To keep a drone's folding arm open or shut, a sprung pawl drops into notches in the arm's hub. Seen from above, with x from the hinge axis toward the body and y along the folded arm, the hub has a radius of 4.8 mm. Its notches go in to 3.75 mm from the axis, where they are 0.6 mm wide, with the flank toward +y at 65° and the other at 28°, and reach from 0.45 to 4.6 mm above the floor that the pawl lies on. The pawl turns on a 2.95 mm peg at (8.2, 11), in a space 4.8 mm high. A coil spring 3.6 mm across, with ribs of the frames under and over it, pushes it toward the hub at y = 2.6, from x = 7, with 17 N seated and 23 N on the hub's rim. The arm must stay open against 33 N mm and go through 500 folds. Two arms of each drone fold the opposite way and need the pawl's mirror image; with four pawls in each of 100,000 drones, that makes 400,000 a year.

The nose rubs over an ABS hub at every fold, so I choose acetal, which slides well and wears little. Moulding gives the small nose at this volume.

The nose has the notch's two flanks. The steep one resists folding, and as the notch is 0.1 mm deeper than the nose, the spring keeps pressing on that flank and holds the arm against its stop. The nose's edges are rounded by 0.2 mm.

On the rim, 23 N at the spring puts about 18 N on the nose (23 × 8.4 / 11). That bends the 1.9 × 4.6 mm web behind it with some 17 MPa, well within acetal's strength. A recess 4 mm wide keeps the spring from sliding along the pawl; it is open above and below, where the frames' ribs hold the spring. The eye has a 3.2 mm bore and a 1.2 mm wall.

The pawl is 4.6 mm high and the same above and below its middle, so turning it over makes the mirror image and one mould is enough.

The part in build123d (millimetres):

```python
"""Detent pawl. The same above and below its middle: turned over, it serves the arms of the other hand."""

import math
from build123d import *

PAWL = [(5.1, -2.9), (7, -2.9), (8.2, -0.4), (8.2, 0.6), (7, 0.6), (7, 4.6), (8.2, 4.6), (8.2, 8.6), (5.8, 11), (5.1, 8)]
PAWL_PEG_AT = (8.2, 11)
PAWL_PEG = 3
PAWL_PLAY = 0.2
PAWL_EYE = 5.6
PAWL_HEIGHT = 4.6
NOSE_TIP, NOSE_WIDTH, NOSE_HEIGHT, NOSE_STEEP, NOSE_GENTLE = 3.85, 0.7, 3.2, 65, 28


def nose(deeper=0.0):
    """The pawl's nose, or its notch: that has the same steep flank, so that the spring presses the open arm against its stop."""
    tip, root = NOSE_TIP - deeper, PAWL[0][0] + 0.2
    steep, gentle = (1 / math.tan(math.radians(angle)) for angle in (NOSE_STEEP, NOSE_GENTLE))
    return [*((r, NOSE_WIDTH / 2 + (r - NOSE_TIP) * steep) for r in (root, tip)), *((r, -NOSE_WIDTH / 2 - (r - tip) * gentle + deeper / 2) for r in (tip, root - 0.2))]


with BuildPart() as pawl:
    with BuildSketch():
        Polygon(*PAWL, align=None)
        with Locations(PAWL_PEG_AT):
            Circle(PAWL_EYE / 2)
            Circle((PAWL_PEG + PAWL_PLAY) / 2, mode=Mode.SUBTRACT)
    extrude(amount=PAWL_HEIGHT / 2, both=True)
    with BuildSketch():
        Polygon(*nose(), (PAWL[0][0] + 0.2, -NOSE_WIDTH), align=None)
    extrude(amount=NOSE_HEIGHT / 2, both=True)
    fillet(pawl.edges().filter_by(Axis.Z).group_by(Axis.X)[0], 0.2)

result = pawl.part
```
